Both ends of a hollow machine beam are open, and so is the end of the sheet cover on its front. Close them, so that fingers and dropped screws stay out. Looks count, because the ends are at chest height.

Measure from the beam's front face and the middle of its height. The beam's end is 125 mm high and 172 mm deep behind that face. The cover is just as high, stands 33.5 mm in front of it, and has outside bends of 3 mm radius. A solid block, 118.4 mm high and 32 mm deep, nearly fills the cover's end and is flush with the beam's. M4 threads, 11 mm deep, lie 55 mm above and below the middle, 8 and 164 mm behind the face.

Someone may lean on it while servicing. It must come off with ordinary tools. 240 a year, the same piece for both ends.

One flat plate covers both openings: 125 mm high and 172 + 33.5 = 205.5 mm long. Two separate covers would leave a joint in plain sight and need more screws.

It is laser-cut from S235 and powder coated. The laser leaves sharp edges, which could cut whoever leans on it or takes it off, so the outline is broken by 0.3 mm on both faces before coating. No bends are needed, since the beam's walls support it nearly all round. The thickness is 3 mm because people lean on it; 1.5 mm sheet would give eight times as much under the same hand.

The corners have a radius of 3 mm, which matches the cover's outside bends. Four 4.5 mm holes meet the beam's threads. They lie symmetrically about the middle of the height, so turning the plate over makes it fit the other end. The part in front of the beam has no screws of its own and simply stands before the cover's end, where the block backs it.

CAD program (CadQuery, mm):

```python
"""Beam cap: x through its thickness, y along the height from its middle, z forward from the beam's front face."""

import cadquery as cq


def both(size):
    return (-size, size)


def grid(xs, ys):
    return [(x, y) for x in xs for y in ys]


SHEET = 1.5
PLATE = 3
EDGE_BREAK = 0.3  # on the cut edges that a hand meets
CLEAR = {3: 3.4, 4: 4.5, 5: 5.5, 6: 6.6, 8: 9}
MODULE_W = 125
COVER_Z = 32
BEAM_D = 172
BEAM_CAP_SCREWS = grid(both(55), (-8, 8 - BEAM_D))

cap = (
    cq.Workplane("XY", origin=(0, 0, -BEAM_D))
    .box(PLATE, MODULE_W, BEAM_D + COVER_Z + SHEET, centered=(True, True, False))
    .edges("|X")
    .fillet(2 * SHEET)
    .faces("<X or >X")
    .edges()
    .chamfer(EDGE_BREAK)
    .copyWorkplane(cq.Workplane("YZ", origin=(PLATE / 2, 0, 0)))
    .pushPoints(BEAM_CAP_SCREWS)
    .hole(CLEAR[4])
)

result = cap
```
